- Carries the metal top of a wafer chuck, insulates it from the earthed hub by at least 1 GΩ at 500 V, and distributes vacuum to it.
- Datum: the hub's top face on the chuck's axis; x right, y back, z up.
- Below: the hub, 70 mm across, with three M4 threads on radius 28, at 30°, 150° and 270°.
- Above: the brass top. Its 139.8 mm spigot ends at z 11 and its 152.4 mm rim begins at z 18. It has four M4 threads on radius 44, at 45°, 135°, 225° and 315°, and vacuum ports on radii 25, 37.5, 50 and 62.5, all at -30°.
- A rotary plug, 7 mm thick with an 8 mm head, opens and shuts the outer three ports; the inner one stays open. It enters from the rim at -30° and ends 29 mm from the axis, where its vacuum must arrive. Its O-ring lies 64.9 mm from the axis. From below, an M4 ball plunger 69.2 mm from the axis gives its clicks, and a 2 mm pin, 73 mm out and 4.2 mm beside the plug's centre line, keeps it from sliding out.
- The hose joins from below at (6, 56), on a barb in an M5 insert 6 mm across; a 6 mm contact sleeve passes through at (22, 54).
- Vacuum 0.6 bar; each screw pulls 145 N.
- 15 to 30 °C; 60 a year.

Acetal insulates, and it machines cleanly enough for a reamed plug bore. Taking 10¹³ Ω·cm, the floor over the hub gives 10¹³ x 1.1 / 38 = 3 x 10¹¹ Ω. Leakage over the surface is to be tested.

Hub and brass top have separate screws, so no metal bridges the plastic. The hub's screws sit in recesses, with their heads 2 mm below the brass. Acetal creeps, so the seats leave room for washers and disc springs; the pressure under a 9 mm washer is 145 N / 48 mm² = 3 MPa.

The 11 mm floor holds the 7 mm plug bore at mid-height, with 2 mm above and below. The four ports drop straight into that bore. A second hole, drilled from the rear rim, links the hose port to the bore's inner end and is plugged outside.

The outer rim stops at z 17.9, 0.1 mm short of the brass rim, so the top rests on the floor alone. Underneath, a 3 mm skirt surrounds the screw heads. Both sides are recessed on the mill.

CAD program (CadQuery, mm):

```python
"""Chuck insulator. Vacuum comes from the port along a drilled feed to the inner end of the selector's bore."""

from math import cos, radians, sin, tan
import cadquery as cq

UP = (0, 0, 1)
PITCH = {2: 0.4, 2.5: 0.45, 3: 0.5, 4: 0.7, 5: 0.8, 6: 1, 8: 1.25}
CLEAR = {2: 2.4, 2.5: 2.9, 3: 3.4, 4: 4.5, 5: 5.5, 6: 6.6}


def polar(radius, angle):
    return radius * cos(radians(angle)), radius * sin(radians(angle))


SPINDLE_SCREWS = [polar(28, a) for a in (30, 150, 270)]
CHUCK_D, CHUCK_RIM, INSULATOR_H, SKIRT_H = 152.4, 3, 18, 3
CHUCK_SPIGOT, CHUCK_T, SKIRT_BORE = 140, 10, 100
CHUCK_SEAT = INSULATOR_H + CHUCK_RIM - CHUCK_T
RINGS = (25, 37.5, 50, 62.5)
CHUCK_SCREWS = [polar(44, a) for a in (45, 135, 225, 315)]
WASHER_ROOM, HUB_SCREW_SEAT, TOP_SCREW_SEAT = 9.5, 4, 2.5
CHUCK_STUD = (22, 54)
CONTACT_SLEEVE = (3.2, 6, 15)
CHUCK_PORT = (6, 56)
CHUCK_FEED_PLUG = 8
INSERT_D = 6
SELECTOR_D = 7
SELECTOR_Z = 5.5
SELECTOR_TURN = -30
SELECTOR_DETENT = 69.2
SELECTOR_PIN = (73, 4.2)
SELECTOR_HEAD_D, SELECTOR_HEAD_AT = 8, 67
SELECTOR_SKIN = 0.00003  # left between the head's bore and the cone
DOT_D = 1.2
DOT_DEPTH = 0.8
DOT_PITCH = 2
MARK_R = 6
ZONE_PORTS = [polar(r, SELECTOR_TURN) for r in RINGS]


def mark(zones, k):
    """Dot k of the mark for that many zones, on the plane across the selector."""
    along, across = polar(MARK_R, 90 * zones)
    dx, dy = polar(DOT_PITCH * (k - (zones - 1) / 2), 90 * zones + 90)
    return along + dx, across + dy


rim, r = INSULATOR_H - 0.1, CHUCK_D / 2
marks = [mark(zones, k) for zones in range(1, len(RINGS) + 1) for k in range(zones)]
feed, step = r - CHUCK_PORT[0] * tan(radians(SELECTOR_TURN)), SELECTOR_HEAD_AT - 0.4

seat = cq.Workplane("XY", origin=(0, 0, CHUCK_SEAT))
underside = cq.Workplane("XY")
skirt = cq.Workplane("XY", origin=(0, 0, -SKIRT_H))
skirt_at_selector = skirt.transformed(rotate=(0, 0, SELECTOR_TURN))
feed_entry = cq.Workplane("XZ", origin=(CHUCK_PORT[0], r, SELECTOR_Z))
selector_face = cq.Workplane(
    cq.Plane(
        origin=(*polar(r, SELECTOR_TURN), SELECTOR_Z),
        xDir=UP,
        normal=(*polar(1, SELECTOR_TURN), 0),
    )
)

# the drill's point leads the O-ring in
selector_bore = (
    cq.Workplane("XY", origin=(0, 0, SELECTOR_Z))
    .transformed(rotate=(0, 0, SELECTOR_TURN))
    .polyline([
        (0, 0),
        (0, SELECTOR_D / 2),
        (step - 0.3 * (SELECTOR_HEAD_D - SELECTOR_D), SELECTOR_D / 2),
        (step, SELECTOR_HEAD_D / 2),
        (step, SELECTOR_D / 2),
        (step + SELECTOR_SKIN, SELECTOR_D / 2),
        (step + SELECTOR_SKIN, SELECTOR_HEAD_D / 2),
        (r + 1, SELECTOR_HEAD_D / 2),
        (r + 1, 0),
    ])
    .close()
    .revolve(360, (0, 0, 0), (1, 0, 0))
)

insulator = (
    cq.Workplane("XZ")
    .polyline([
        (0, 0),
        (SKIRT_BORE / 2, 0),
        (SKIRT_BORE / 2, -SKIRT_H),
        ((CHUCK_D - 1) / 2, -SKIRT_H),
        (CHUCK_D / 2, 0.5 - SKIRT_H),
        (CHUCK_D / 2, rim),
        (CHUCK_SPIGOT / 2, rim),
        (CHUCK_SPIGOT / 2, CHUCK_SEAT),
        (0, CHUCK_SEAT),
    ])
    .close()
    .revolve(360, (0, 0, 0), (0, 1, 0))
    .cut(selector_bore)
)

# vacuum feed, port and zone ports
insulator = (
    insulator
    .copyWorkplane(feed_entry).circle(CHUCK_FEED_PLUG / 2).cutBlind(12)
    .copyWorkplane(feed_entry).circle((CHUCK_FEED_PLUG - PITCH[CHUCK_FEED_PLUG]) / 2).cutBlind(15)
    .copyWorkplane(feed_entry).circle(6.5 / 2).cutBlind(feed)
    .copyWorkplane(skirt).pushPoints([CHUCK_PORT]).circle(INSERT_D / 2).cutBlind(SKIRT_H + SELECTOR_Z)
    .copyWorkplane(seat).pushPoints(ZONE_PORTS).circle(1.5 / 2).cutBlind(SELECTOR_Z - CHUCK_SEAT)
)

# selector marks, detent and pin
insulator = (
    insulator
    .copyWorkplane(selector_face).pushPoints(marks).circle(DOT_D / 2).cutBlind(-DOT_DEPTH)
    .copyWorkplane(skirt_at_selector).pushPoints([(SELECTOR_DETENT, 0)]).circle(4 / 2).cutBlind(SKIRT_H + SELECTOR_Z)
    .copyWorkplane(skirt_at_selector).pushPoints([SELECTOR_PIN]).circle(1.95 / 2).cutBlind(SKIRT_H + 13)
)

# screws and contact stud
insulator = (
    insulator
    .copyWorkplane(seat).pushPoints(SPINDLE_SCREWS).circle(WASHER_ROOM / 2).cutBlind(HUB_SCREW_SEAT - CHUCK_SEAT)
    .copyWorkplane(seat).pushPoints(SPINDLE_SCREWS).circle(CLEAR[4] / 2).cutBlind(-CHUCK_SEAT)
    .copyWorkplane(underside).pushPoints(CHUCK_SCREWS).circle(WASHER_ROOM / 2).cutBlind(TOP_SCREW_SEAT)
    .copyWorkplane(underside).pushPoints(CHUCK_SCREWS).circle(CLEAR[4] / 2).cutBlind(CHUCK_SEAT)
    .copyWorkplane(skirt).pushPoints([CHUCK_STUD]).circle((CONTACT_SLEEVE[1] + 0.5) / 2).cutBlind(SKIRT_H + CHUCK_SEAT)
)

result = insulator
```
